Inside a robot's head, one part ties two steel side plates together and carries the front shell with its 0.5 kg touch screen, and a depth camera. Take as datum the plane 30 mm behind the head's front face, u measured up the head from its lower bend and y from the middle. The side plates' inner faces are at y ±196, with M4 threads at u 75 and 170, 16 mm behind the plane. Four plastic bosses of the shell end on the plane at u 65 and 185, y ±155, and take 3.5 mm screws from behind. The camera's back, with two M3 threads 45 mm apart, is centred at u −8, 15 mm behind the plane, and faces 45.5 degrees below the screen's direction. Fingers press the screen, cables must pass through, and 200 are made a year.

The load is light, but the screen must not give under a finger, so stiffness should come from shape and not from thickness. A 2 mm sheet of 5052 aluminium is laser-cut and bent into a shallow box. The alloy bends without cracking at a 2 mm inner radius, and bare metal will do inside a closed head.

Flanges 24 mm deep stand along the upper edge and beside the camera below. On each side, two tabs 36 mm wide lie against the side plates, with 4.5 mm holes on their threads.

The face has three windows of 96 × 72 mm, which let cables through and save mass. The webs left between them are 20 mm wide, and the boss holes lie outside the windows in full sheet.

The camera needs no bracket of its own. A tongue 70 mm wide runs on from the lower edge and is bent back by 45.5 degrees, so one cut blank fixes the camera's direction relative to the screen.

The model, in CadQuery:

```python
"""Crossbar. Its face is z = 0 and x runs up the head; the tongue at its lower edge carries the head's camera."""

import math
import cadquery as cq

SIDES = (-1, 1)  # left, right
CLEAR = {3: 3.4, 4: 4.5, 5: 5.5, 6: 6.6, 8: 8.4, 10: 10.5}  # clearance holes
WALL = 3  # all formed ABS covers
SHEET = 2  # bent brackets
FRONT_X = -19
KNEE_Z = 1068
LEAN = 35.5
INNER_Y = 197
HEAD_EYE_Z = 1031
CAMERA_SIZE, CAMERA_PITCH, CAMERA_TAB, CAMERA_DIP = (90, 25, 25), 45, 70, 10  # two M3 at 45, as on a RealSense D435
CORE_FACE = INNER_Y + WALL
BOSS_CLEAR = 4.2
CHEEK_T = 4
CHEEK_Y = CORE_FACE - CHEEK_T
BAR_BACK, BAR_SPAN, BAR_FLANGE, BAR_TAB, BAR_BOLTS, BAR_BOLT_DEEP = 30, (45, 205), 24, 36, (75, 170), 16
HEAD_BOSSES = [(u, s * 155) for u in (65, 185) for s in SIDES]


def sin(angle):
    return math.sin(math.radians(angle))


def cos(angle):
    return math.cos(math.radians(angle))


def offset(plane, distance):
    """The same plane, moved along its normal."""
    return cq.Plane(plane.origin + plane.zDir * distance, plane.xDir, plane.zDir)


def looking(point, rise):
    """A plane that faces forward, and so many degrees up."""
    return cq.Plane(point, (0, -1, 0), (-cos(rise), 0, sin(rise)))


HEAD = cq.Plane((FRONT_X, 0, KNEE_Z), (sin(LEAN), 0, cos(LEAN)), (-cos(LEAN), 0, sin(LEAN)))
BAR = offset(HEAD, -BAR_BACK)
HEAD_EYE = looking((FRONT_X, 0, HEAD_EYE_Z), 0)
HEAD_CAMERA = offset(looking(offset(HEAD_EYE, -7).origin, -CAMERA_DIP), -CAMERA_SIZE[2])


def bent_section(points, thickness):
    """A strip that lies to the left of the points, bent at each corner to an inner radius of one thickness."""
    line = [cq.Vector(*p) for p in points]
    lefts = [cq.Vector(0, 0, 1).cross(b - a).normalized() for a, b in zip(line, line[1:])]
    other = [p + (m + n) * (thickness / (1 + m.dot(n))) for p, m, n in zip(line, [lefts[0], *lefts], [*lefts, lefts[-1]])]
    section = cq.Sketch().polygon([*line, *other[::-1], line[0]])
    for p, q, m, n in zip(line[1:], other[1:], lefts, lefts[1:]):
        inner, outer = (q, p) if m.cross(n).z > 0 else (p, q)
        section.reset().vertices(cq.NearestToPointSelector(outer.toTuple())).fillet(2 * thickness)
        section.reset().vertices(cq.NearestToPointSelector(inner.toTuple())).fillet(thickness)
    return section.reset()


def flange(corner, out, down, width, length, thickness):
    """A flange bent square: corner is the middle of its outer edge, out points away from the web, down along the flange."""
    plane = cq.Plane(corner, out, cq.Vector(*out).cross(cq.Vector(*down)))
    section = bent_section([(-2 * thickness - 3, 0), (0, 0), (0, length)], thickness)
    return cq.Workplane(plane).placeSketch(section).extrude(width / 2, both=True)


low, high = BAR_SPAN
neck = 2 * SHEET + 2
seat = cq.Plane(BAR.location.inverse * HEAD_CAMERA.location)
bend = seat.origin - seat.yDir * (seat.origin.z / seat.yDir.z)
tip = seat.origin - seat.yDir * 10
wing = CHEEK_Y - neck - CAMERA_TAB / 2 - 8

windows = (
    cq.Workplane("XY", origin=((low + high) / 2, 0, 0))
    .rarray(1, 92, 1, 3)
    .rect(96, 72)
    .extrude(-SHEET)
    .edges("|Z")
    .fillet(12)
)
bar = (
    cq.Workplane("XY")
    .moveTo((low + high) / 2, 0)
    .rect(high - low - 2 * neck, 2 * (CHEEK_Y - neck))
    .extrude(-SHEET)
    .cut(windows)
    .pushPoints(HEAD_BOSSES)
    .circle(BOSS_CLEAR / 2)
    .cutBlind(-SHEET)
)

bar = bar.union(flange((high, 0, 0), (1, 0, 0), (0, 0, -1), 2 * (CHEEK_Y - neck - 3), BAR_FLANGE, SHEET))
for s in SIDES:
    bar = bar.union(flange((low, s * (CAMERA_TAB / 2 + 5 + wing / 2), 0), (-1, 0, 0), (0, 0, -1), wing, BAR_FLANGE, SHEET))
    for u in BAR_BOLTS:
        bar = bar.union(flange((u, s * CHEEK_Y, 0), (0, s, 0), (0, 0, -1), BAR_TAB, BAR_FLANGE, SHEET))

tongue = (
    cq.Workplane("XZ")
    .placeSketch(bent_section([(low + neck, 0), (bend.x, 0), (tip.x, tip.z)], SHEET))
    .extrude(CAMERA_TAB / 2, both=True)
)
camera_holes = (
    cq.Workplane(seat)
    .pushPoints([(s * CAMERA_PITCH / 2, 0) for s in SIDES])
    .circle(CLEAR[3] / 2)
    .extrude(-SHEET)
)
bolt_holes = (
    cq.Workplane("XZ")
    .pushPoints([(u, -BAR_BOLT_DEEP) for u in BAR_BOLTS])
    .circle(CLEAR[4] / 2)
    .extrude(CHEEK_Y, both=True)
)

result = bar.union(tongue).cut(camera_holes).cut(bolt_holes)
```
